- Shuts in the brake and encoder behind a drive motor, near a floor with dust and puddles.
- Datum: the shoulder of a ring round the brake; plus is away from the motor.
- The ring is 108 mm across. A lap of 104.9 mm stands 4 mm beyond its shoulder.
- Inside, the encoder ends at +31.3, and leads run out to a radius of 49.5 mm.
- The brake has two M5 threads, 36 mm either side of the axis, in its face at +15.3.
- To release a dead brake, M4 x 50 screws go in through the same two places and draw on an armature whose threads lie between -10 and -15. Their heads pull against this part.
- A fixed plate stands at +72. It has an 84 mm hole on the motor's axis, through which the M5 and M4 screws and their keys pass. The part must come off between encoder and plate, with the motor in place.
- 60 a year.

Its length is pinned from three sides. The inside must clear the encoder at 31.3, so the floor lies at 32. Four millimetres of end wall bring the outside to 36. From there an M4 x 50 reaches -14, which is 4 mm into the armature's thread. And 36 mm still passes through the 40.7 mm between encoder and plate.

It is a round cup, so it is turned from aluminium bar, which doesn't rust in the wet. The bore of 102 mm leaves 1.5 mm round the leads and 3 mm of wall under the ring's own 108 mm.

At the mouth a 105 mm recess slips over the ring's lap. It is 4.3 mm deep, so the cover bears on the shoulder alone and not on the lap's end as well. Sealant in that lap, and under the heads of the two M5 screws, keeps water out. The two holes are 5.5 mm: they clear the M5 screws that hold the cover, and an M4 head still bears on their edge.

The part in CadQuery (millimetres):

```python
"""Brake cover. With the ring, and a non-setting sealant in the lap between them and under the screws' heads, it keeps the floor's dirt and water from brake and encoder. It lifts out upward between encoder and plate while the motor stays in place."""

import cadquery as cq

LEAD_IN = 0.5  # chamfer at seats, bores and shaft ends
CLEAR = {3: 3.4, 4: 4.5, 5: 5.5, 6: 6.6, 8: 9, 10: 11, 12: 13.5}  # ISO 273 medium clearance holes
BRAKE_BOLTS = 72
CAP_D = 108
CAP_BORE = 102
CAP_L = 36
CAP_T = 4
CAP_LAP = 4
CAP_LAP_D = 105
CAP_RELIEF = 0.3

CAP_OUTSIDE = [(CAP_D / 2, 0), (CAP_D / 2, CAP_L - 1), (CAP_D / 2 - 1, CAP_L)]
CAP_INSIDE = [(CAP_LAP_D / 2 + LEAD_IN, 0), (CAP_LAP_D / 2, LEAD_IN), (CAP_LAP_D / 2, CAP_LAP + CAP_RELIEF), (CAP_BORE / 2, CAP_LAP + CAP_RELIEF), (CAP_BORE / 2, CAP_L - CAP_T)]

cover = (
    cq.Workplane("XZ")
    .polyline([*CAP_OUTSIDE, (0, CAP_L), (0, CAP_L - CAP_T), *CAP_INSIDE[::-1]])
    .close()
    .revolve(360, (0, 0), (0, 1))
    .faces(">Z")
    .workplane()
    .polarArray(BRAKE_BOLTS / 2, 90, 360, 2)
    .hole(CLEAR[5])
)

result = cover
```
